Chips and coolant fall through a lathe's bed into a tunnel that runs from front to rear. This part catches them there, lets the coolant drain into the tank, and is pulled out by hand from the aisle behind.

Lengths run rearward from the bed's front face, heights up from the tunnel's ledges.

- The tunnel is as cast: 300 mm wide, its roof at 140 mm, with 8 mm roundings in the upper corners.
- Two ledges, 25 mm wide, carry the part from 4 to 861 mm. A stop stands 2 mm in front of the bed.
- Chips fall in between 35 and 230 mm, over a width of 250 mm.
- The open coolant tank lies 30 mm below the ledges, from 910 to 1,295 mm.
- The part may reach back to 1,300 mm.
- Coolant arrives at up to 30 L/min.
- 120 a year; no press tools.

The chips drop in at the front, but the tank lies behind the bed. The pan therefore runs the whole way: 1,207 mm long, from the stop to a point over the tank. It is laser-cut and folded from 2 mm DC01, with welded corners so that coolant leaves only where it should, and powder coated.

It is 290 mm wide, which leaves 5 mm on each side in the rough casting. A sand-cast opening of 300 mm can come out about 3 mm narrower, and a pan with only 1.5 mm on each side then jams or does not go in. Pushed against one wall, the pan still reaches 15 mm over the far ledge. The walls are 132 mm high and end where the tunnel's corner roundings begin. This gives 286 × 1,203 × 130 mm, about 45 litres.

Coolant drains through 22 slots, 90 x 3 mm, between 955 and 1,155 mm, all above the tank. Together they have 5,900 mm², so 30 L/min passes at 500,000 / 5,900 = 85 mm/s. Being narrow, they hold back all but fine chips.

The rear 344 mm overhang the ledges. The pan's middle lies about 260 mm inside their end, so it does not tip. A 110 x 30 mm hole in the rear wall takes the hand.

CAD program (CadQuery, mm):

```python
"""Chip pan, where it stands in the machine: the bed's front face lies at Y = 195, the top of the ledges at Z = 300."""

import cadquery as cq

T = 2  # sheet; bends have an inside radius of one thickness
BED_Y = (195, 1060)
BED_R = 8
TUNNEL_X, TUNNEL_Z = (767, 1067), 440
LEDGE_Z = 300
PAN_Y = (BED_Y[0] - T, 1400)
PAN_PLAY = 5  # on each side; the tunnel is as cast and can come out 3 narrower

setback = 2 * T
closes = T - 0.1  # the walls run past their bends to close the corners
width = TUNNEL_X[1] - TUNNEL_X[0] - 2 * PAN_PLAY
length = PAN_Y[1] - PAN_Y[0]
height = TUNNEL_Z - LEDGE_Z - BED_R


def channel(across, along):
    """A floor with a wall bent up on either side, running along Y."""
    low = (True, True, False)
    outer = cq.Workplane("XY").box(across, along, height, centered=low).edges("|Y and <Z").fillet(2 * T)
    inner = (
        cq.Workplane("XY", origin=(0, 0, T))
        .box(across - 2 * T, along, height, centered=low)
        .edges("|Y and <Z")
        .fillet(T)
    )
    walls = (
        cq.Workplane("XY", origin=(0, 0, setback))
        .rarray(across - T, 1, 2, 1)
        .box(T, along + 2 * closes, height - setback, centered=low)
    )
    return outer.cut(inner).union(walls)


middle = sum(TUNNEL_X) / 2
pan = (
    channel(width, length - 2 * setback)
    .union(channel(length, width - 2 * setback).rotate((0, 0, 0), (0, 0, 1), 90))
    .translate((middle, sum(PAN_Y) / 2, LEDGE_Z))
)

# drains over the tank
drains = (
    cq.Workplane("XY", origin=(0, 0, LEDGE_Z))
    .pushPoints([(middle + dx, PAN_Y[1] - 50 - 20 * k) for dx in (-60, 60) for k in range(11)])
    .slot2D(90, 3)
    .extrude(T)
)
end_slot = (
    cq.Workplane("XZ", origin=(middle, PAN_Y[1], TUNNEL_Z - 40))
    .slot2D(110, 30)
    .extrude(T)
)

result = pan.cut(drains).cut(end_slot)
```
